The last turning piece of a robot wrist: it carries tools of 10 kg, centred up to 100 mm ahead, and lets a scanner lead with its plug through a passage of at least 44 mm. Distances run back from the tool face.

- **Tools:** 63 mm pilot, eight M4 and a 4 mm dowel on a 56 mm circle.
- **Front lip seal:** 63 mm shaft, 6 to 14 mm.
- **Crossed roller bearing:** 60 mm bore, 39 to 47 mm.
- **Lock nut:** M58 × 1, 47 to 56 mm.
- **Bevel ring:** 56 mm bore, 56.5 to 77 mm, with a 5 × 3 × 14 mm key. It delivers 30 N m at peak.
- **Rear lip seal:** 54 mm shaft, 131 to 137 mm.

From 77 to 125 mm stay within 57 mm diameter, because a pinion turns there. Oil fills the space between the seals. 300 a year.

Bearing, nut and bevel ring slide on from the rear, so the outside steps down from 63 mm at the tool face through 60, 58 and 56 to 54 mm. The whole piece is 138 mm long.

The bore is 50 mm, as wide as the tool screws allow: an M4 on the 56 mm circle leaves 1 mm to the bore and 1.5 mm to the outside. Walls that thin, beside two seal tracks and a bearing seat, call for 42CrMo4, turned, drilled, hardened and ground.

The 63 mm pilot is also the front seal's track, and its rear end is the shoulder that the lock nut pulls the bearing against. A relief ahead of the M58 × 1 thread lets the nut run home.

The bevel seat is 0.04 mm oversize, so the ring is shrunk on. The key backs up the fit against 30 / 0.028 = 1.1 kN. Its slot is 1.5 mm deep and leaves another 1.5 mm to the bore.

The model, in CadQuery:

```python
"""Tool flange."""

import math
import cadquery as cq

WRIST = 100
LEAD = 0.5  # lead-in chamfers
DRILL_POINT = math.tan(math.radians(20))
SHRINK = 0.04

J6_BEARING_X = 53
J6_BEARING_BORE = 60
J6_BEARING_WIDE = 8

CABLE_BORE = 50
FLANGE_PILOT, FLANGE_DOWEL, BEVEL_SEAT = 63, (0, 28), 56
BEVEL_LAND = (BEVEL_SEAT + SHRINK) / 2
NUT_THREAD = 58
NUT_LONG = 9
BEVEL_KEY_LONG, BEVEL_KEY_WIDE = 14, 5
BEVEL_KEY_X = 28
BEVEL_KEY_FLOOR = 26.5
NUT_X, J6_SHOULDER = J6_BEARING_X - NUT_LONG, J6_BEARING_X + J6_BEARING_WIDE - WRIST
THREAD_START, SEAT_START = NUT_X + 0.5 - WRIST, J6_BEARING_X + 0.5 - WRIST
THREAD_RELIEF = NUT_THREAD - 1.6


def turned(profile):
    """A round body about Z, from its half section (r, z)."""
    return cq.Workplane("XZ").polyline(profile).close().revolve(360, (0, 0, 0), (0, 1, 0))


def drilled(r, depth, core, core_depth):
    """A hole down from z = 0, with its core hole and drill point below."""
    return turned([
        (0, 0),
        (r, 0),
        (r, -depth),
        (core, -depth),
        (core, -core_depth),
        (0, -core_depth - core * DRILL_POINT),
    ])


flange = turned([
    (CABLE_BORE / 2, -138 + LEAD),
    (CABLE_BORE / 2 + LEAD, -138),
    (27 - LEAD, -138),
    (27, -138 + LEAD),
    (27, -77),
    (BEVEL_LAND, -76),
    (BEVEL_LAND, THREAD_START),
    (NUT_THREAD / 2 - 0.4, THREAD_START),
    (NUT_THREAD / 2, THREAD_START + 0.4),
    (NUT_THREAD / 2, SEAT_START - 2),
    (THREAD_RELIEF / 2, SEAT_START - 2),
    (THREAD_RELIEF / 2, SEAT_START),
    (J6_BEARING_BORE / 2 - LEAD, SEAT_START),
    (J6_BEARING_BORE / 2, SEAT_START + LEAD),
    (J6_BEARING_BORE / 2, J6_SHOULDER),
    (FLANGE_PILOT / 2, J6_SHOULDER),
    (FLANGE_PILOT / 2, -LEAD),
    (FLANGE_PILOT / 2 - LEAD, 0),
    (CABLE_BORE / 2 + LEAD, 0),
    (CABLE_BORE / 2, -LEAD),
])

# Key slot for the bevel gear
bevel_key = (
    cq.Workplane("YZ", origin=(BEVEL_KEY_FLOOR, 0, BEVEL_KEY_X + BEVEL_KEY_LONG / 2 - WRIST))
    .slot2D(BEVEL_KEY_LONG, BEVEL_KEY_WIDE, 90)
    .extrude(3)
)

# M4 tapped holes and the 4 mm reamed dowel hole
tapped = drilled(2, 9, 3.3 / 2, 9 + 2 * 0.7).val()
flange_bolts = (
    cq.Workplane("XY")
    .polarArray(28, 22.5, 360, 8)
    .eachpoint(lambda loc: tapped.moved(loc))
)
dowel_hole = drilled(2, 6, 1.9, 6.55).translate((*FLANGE_DOWEL, 0))

result = flange.cut(bevel_key).cut(flange_bolts).cut(dowel_hole)
```
